A locked bay door on a delivery robot is held by an 8 mm bolt that rises 8 mm out of a fixed latch; design the piece on the door that the bolt enters. Take the bolt's axis and the latch's top face as datum. The door's boss faces are 40 mm in front, with 3.5 mm screw bosses at 7 and 25 mm toward the door's middle, 20.5 mm up, and one more at 25 mm, 24 mm down. The door's inner panel starts 13 mm toward the middle, with its front face 33 mm in front of the axis. An upright stands 16 mm behind the axis. A guest may tug the locked door with 100 N, and the door's position varies by about a millimetre. Yearly need: 4,000.

The bolt is upright and the door's face is too, so the piece needs a level tongue for the bolt and a standing plate for the screws. One bend in 3 mm DC01 sheet gives both; it is laser cut, tumbled and zinc plated.

The tongue lies 3 mm above the latch, so the 8 mm stroke passes through it and stands 2 mm proud. Its hole is 10 × 11 mm, which leaves 1 to 1.5 mm round the bolt for the door's scatter. At 19 mm wide, the tongue passes beside the inner panel.

The plate spreads to the two upper screws and sends a leg down to the third, 44.5 mm lower, which steadies it against tilting. A 100 N tug acts 9.5 mm below the point where the plate widens, and bends its 19 × 3 mm section with about 33 MPa.

The part in build123d (millimetres):

```python
"""Strike. X points out through the door, and the door's middle is at Y 0. The bolt's axis is at X 176, Y -171; Z 0 is the tongue's underside, 3 above the latch's top face."""

import math
from build123d import *

PAD_X = 216
PAD_Y = (146, 164)
PAD_Z = 104.5
STRIKE_SCREWS = [(PAD_Y[0], PAD_Z), (PAD_Y[1], PAD_Z), (PAD_Y[0], 60)]
PLATE_T = 3
UPRIGHT_Y = 171
LATCH_X = 176
STRIKE_RISE = 87


def rounded(plane, points, radius=0):
    """A polygon with one radius for all corners, or a radius for each."""
    radii = radius if isinstance(radius, (list, tuple)) else [radius] * len(points)
    turn = sum(a[0] * b[1] - b[0] * a[1] for a, b in zip(points, [*points[1:], points[0]]))
    with BuildSketch(plane) as sketch:
        Polygon(*(points if turn > 0 else points[::-1]), align=None)
        for point, r in zip(points, radii):
            if r:
                fillet(sketch.vertices().sort_by_distance((*point, 0))[0], r)
    return sketch.sketch


def corners(u0, u1, v0, v1):
    return [(u0, v0), (u1, v0), (u1, v1), (u0, v1)]


def level(z):
    return Plane.XY.offset(z)


def end_view(x):
    """A sketch plane with y and z as its coordinates; it faces +X."""
    return Plane.YZ.offset(x)


def prism(plane, points, depth, radius=0, mode=Mode.ADD):
    return extrude(rounded(plane, points, radius), amount=depth, dir=plane.z_dir, mode=mode)


def block(x0, x1, y0, y1, z0, z1, radius=0, mode=Mode.ADD):
    return prism(level(z0), corners(x0, x1, y0, y1), z1 - z0, radius, mode)


def pins(plane, points, d, height, mode=Mode.ADD):
    with BuildSketch(plane) as sketch:
        with Locations(*points):
            Circle(d / 2)
    return extrude(sketch.sketch, amount=height, dir=plane.z_dir, mode=mode)


def bores(plane, points, d, depth):
    pins(plane, points, d, depth, Mode.SUBTRACT)


def fold(root, out, width, t, leg, angle=90, up=(0, 0, 1)):
    """A flange on a sheet's edge, inside radius t. root: where the bend begins, on the underside; a negative angle folds down."""
    way, a = math.copysign(1, angle), math.radians(abs(angle))

    def point(r, turn, run=0):
        return (r * math.sin(turn) + run * math.cos(turn), t / 2 + way * (1.5 * t - r * math.cos(turn) + run * math.sin(turn)))

    plane = Plane(root, x_dir=out, z_dir=Vector(out).cross(Vector(up)))
    with BuildSketch(plane) as section:
        with BuildLine():
            for r in (t, 2 * t):
                ThreePointArc(point(r, 0), point(r, a / 2), point(r, a))
            Line(point(t, 0), point(2 * t, 0))
            Polyline(point(t, a), point(t, a, leg), point(2 * t, a, leg), point(2 * t, a))
        make_face()
    extrude(section.sketch, amount=width / 2, both=True)


t, y0, y1, edge = PLATE_T, -UPRIGHT_Y - 10, -UPRIGHT_Y + 9, 7 - PAD_Y[0]
screws = [(-y, z - STRIKE_RISE) for y, z in STRIKE_SCREWS]
top, foot = screws[0][1] + 6.5, screws[2][1] - 6.5
with BuildPart() as strike:
    prism(Plane.XY, corners(LATCH_X - 10, PAD_X - 2 * t, y0, y1), t, [3, 0, 0, 3])
    fold((PAD_X - 2 * t, (y0 + y1) / 2, 0), (1, 0, 0), y1 - y0, t, 5)
    prism(end_view(PAD_X - t), [(y0, 11), (y1 + 7, 11), (y1 + 7, foot), (edge, foot), (edge, top), (y0, top)], t, [0, 2, 3, 3, 3, 3])
    block(LATCH_X - 5, LATCH_X + 5, -UPRIGHT_Y - 5.5, -UPRIGHT_Y + 5.5, 0, t, 4, Mode.SUBTRACT)  # 1 to 1.5 of play round the bolt
    bores(end_view(PAD_X - t), screws, 3.8, t)

result = strike.part
```
